Users tell one tube rack from another by a size marking on the inner face of its steel rear plate, seen through the rack's open sides. Two M3 screw tips come through that face 50 mm apart on a level line, and the marking is centred between them, with the rack's floor 17.5 mm below that line; glass tubes can lean to within 0.9 mm of the plate. It must stay on and readable through solvent splashes and wiping with 70% ethanol at 15 to 40 °C, on 600 racks a year.

With leaning tubes only 0.9 mm away, a raised plate or a frame is out. A self-adhesive film 0.2 mm thick leaves them free and needs no holes in the steel.

I choose white polyester, which bears alcohol wiping and brief solvent splashes, though not repeated steam. The program draws only the blank film, and common ink would wipe off it with ethanol, so the size is printed by thermal transfer with a solvent-resistant resin ribbon. The back carries a permanent acrylic adhesive, pressed onto degreased, dry steel. It is cut as a plain 40 x 25 mm rectangle. That leaves 3.5 mm to each screw, enough to place it by hand, and 5 mm above the floor, so its lower edge stays out of liquid lying there.

The part in build123d (millimetres):

```python
"""Label."""

from build123d import *

LABEL_W, LABEL_H, LABEL_T = 40, 25, 0.2

with BuildPart() as label:
    with BuildSketch():
        Rectangle(LABEL_W, LABEL_H)
    extrude(amount=LABEL_T)

result = label.part
```
